This wall closes the tail end of a conveyor's hopper and covers the tail roller. It is also the handle: all four wheels are fixed, so one person steers by lifting the tail at the wall's lower edge. With a 60 kg machine, allow 300 N in two hands.

Measure x outward from the roller's normal axis, y from the centre line, z from the floor, in mm.

- Hopper side walls: inner faces at y ±274.5, ending at x 78. Their slopes meet this wall from (78, ±276, 138) to (16, ±228, 115.5).
- Take-up screws: M6 socket heads, 10 mm across, at y ±266, z 65, reaching x 75.6. A 5 mm key must get to them from outside.
- Pan below: its rear screen ends at x 65, z 46.
- Belt: top at z 92, with cleats 15 high. The roller's axis can move out to x 15.

150 a year, for dry, dusty print shops.

Lifting decides the lower edge. A bare sheet edge would cut into the hands, so it is folded 12 mm inward. That ends 1 mm short of the pan's screen. With 150 N a hand on 100 mm of edge, the fold sees 150 × 12 / 37.5 mm³ = 48 MPa, well within what 1.5 mm stainless 304 bears. The same sheet can be welded to the side walls, so that the lift passes through them to the frame.

The upright is 549 mm wide and fits between the side walls. At the rim, 138 mm above the floor, the sheet folds over and slopes down at 20° toward the belt, so offcuts slide off it. Its lip is 115.5 mm above the floor. Cleats pass under it with 7 mm to spare, even with the roller fully out.

The slope's sides are cut to the mitres, 0.3 mm short for the weld. Two 8 mm holes let the key reach the take-up screws, but not their 10 mm heads come out.

CAD program (CadQuery, mm):

```python
"""End wall. Here x counts from the conveyor's bend, so the roller's normal axis lies at x = 900; y and z are as in the brief."""

from math import cos, radians, sin, tan
import cadquery as cq

NEAR, FAR = -1, 1
SIDES = (NEAR, FAR)
SHEET = 1.5  # walls, side covers and tail guards; every inside bend radius is one thickness
SEAM = 0.3  # each wall stops so far short of a mitre
BELT_Z = 92
BELT_T = 2
WALL_Y, PLATE_IN = 276, 260
PLATE_OUT = WALL_Y - SHEET
PLATE_T = PLATE_OUT - PLATE_IN
RAIL_H = 48
RAIL_T = 2
TONGUE_T = PLATE_T - RAIL_T
TONGUE_Y = PLATE_IN + TONGUE_T / 2
ROLLER_D = 50
ROLLER_L = 510
ROLLER_DROP = BELT_T + ROLLER_D / 2
TAIL_X = 900
THROAT_Y = 190
LIP_Z, HOPPER_PITCH = 98, 25
RIM_Z = LIP_Z + (WALL_Y - THROAT_Y) * tan(radians(HOPPER_PITCH))
END_X, END_LIP_X, END_PITCH = 978, 916, 20
END_RETURN = 12  # stiffens the end wall's lower edge, by which the tail is lifted
END_LIP_Z = RIM_Z - (END_X - END_LIP_X) * tan(radians(END_PITCH))
END_LIP_Y = THROAT_Y + (END_LIP_Z - LIP_Z) / tan(radians(HOPPER_PITCH))
END_SLOPE = (END_X - END_LIP_X) / cos(radians(END_PITCH))
TAIL = (TAIL_X, BELT_Z - ROLLER_DROP)


def setback(angle, t=SHEET, r=SHEET):
    """From the outside corner of a fold to where its radius starts."""
    return (r + t) * tan(radians(angle / 2))


def cross_face(x, z, heading):
    """The outside face of a flange that runs along y and starts at the corner x, z."""
    return cq.Plane((x, 0, z), (0, -1, 0), (-sin(radians(heading)), 0, cos(radians(heading))))


def flange(face, outline, t=SHEET):
    return cq.Workplane(face).polyline(outline).close().extrude(t)


def fold(face, at, ends, angle, t=SHEET, r=SHEET):
    """The bend that carries on from a flange's edge."""
    edge = cq.Plane(face.toWorldCoords((sum(ends) / 2, at, t / 2)), face.xDir, face.yDir)
    axis_y = -(r + t / 2)
    return (
        cq.Workplane(edge)
        .rect(ends[1] - ends[0], t)
        .revolve(angle, (0, axis_y, 0), (1, axis_y, 0))
    )


END_FACE = cross_face(END_X, RIM_Z, 180 + END_PITCH)

back, heel, low, reach = setback(90 + END_PITCH), setback(90), BELT_Z - RAIL_H, ROLLER_L / 2
half = WALL_Y - (WALL_Y - END_LIP_Y) * back / END_SLOPE - SEAM
rear, sole = cross_face(END_X, 0, 90), cross_face(END_X, low, 0)

# key holes for the take-up
key_holes = (
    cq.Workplane(rear)
    .pushPoints([(side * TONGUE_Y, TAIL[1]) for side in SIDES])
    .circle(8 / 2)
    .extrude(SHEET)
)

wall = (
    flange(sole, [(-reach, -END_RETURN), (reach, -END_RETURN), (reach, -heel), (-reach, -heel)])
    .union(fold(sole, -heel, (-reach, reach), 90))
    .union(flange(rear, [(-PLATE_OUT, low + heel), (PLATE_OUT, low + heel), (PLATE_OUT, RIM_Z - back), (-PLATE_OUT, RIM_Z - back)]))
    .union(fold(rear, RIM_Z - back, (-half, half), 90 + END_PITCH))
    .union(flange(END_FACE, [(-half, back), (half, back), (END_LIP_Y - SEAM, END_SLOPE), (SEAM - END_LIP_Y, END_SLOPE)]))
    .cut(key_holes)
)

result = wall
```
